What a 21 kg drone stands on: two level runners, each held at its middle by a foot on a single leg. This is one runner.

- Foot: a through bore of 18.4 mm, 54 mm long, centred on the runner. The runner is glued in, and an M3 bolt crosses the bore level, 20 mm from its middle.
- Each end carries a push-on foam sleeve, 140 mm long, that meets the ground.
- Worst landing: 309 N upward at the very tip.
- Length up to 400 mm.
- Wet grass, gravel and knocks.
- 300 a year.

A straight beam with the same load from either end wants a plain tube. I saw it from 18 × 1 mm 6061-T6, drill one hole and anodise it. That leaves 0.4 mm in the foot's bore for glue.

The length is 344 mm: two sleeves of 140 mm, the 54 mm foot, and 5 mm free on each side of it.

With 309 N at the tip, the lever to the foot's edge is 172 − 27 = 145 mm, so 44.8 N m. The tube's section modulus is 215 mm³, which gives 208 MPa against a yield of 276. A wall of 0.8 mm would see 252 MPa, too close for a part that gets dented.

The 3.4 mm cross hole is 192 mm from one end. It lies level, at the height where upward bending causes least stress, and inside the foot.

The part in CadQuery (millimetres):

```python
"""Skid, drawn upright from one end at z = 0; fitted, it lies flat with y level across it."""

import cadquery as cq

CLEAR = {2: 2.4, 3: 3.4, 4: 4.5, 5: 5.5, 6: 6.6}  # clearance holes
TUBE_WALL = 1
SKID_D = 18
SKID_L = 344
SKID_BOLT_Y = 20


def ring(outer, inner, length):
    return cq.Workplane("XY").circle(outer / 2).circle(inner / 2).extrude(length)


SKID_HOLES = (SKID_L / 2 + SKID_BOLT_Y,)
d = SKID_D
length = SKID_L
holes = SKID_HOLES

bolts = (
    cq.Workplane("XZ")
    .pushPoints([(0, z) for z in holes])
    .circle(CLEAR[3] / 2)
    .extrude(d, both=True)
)

result = ring(d, d - 2 * TUBE_WALL, length).cut(bolts)
```
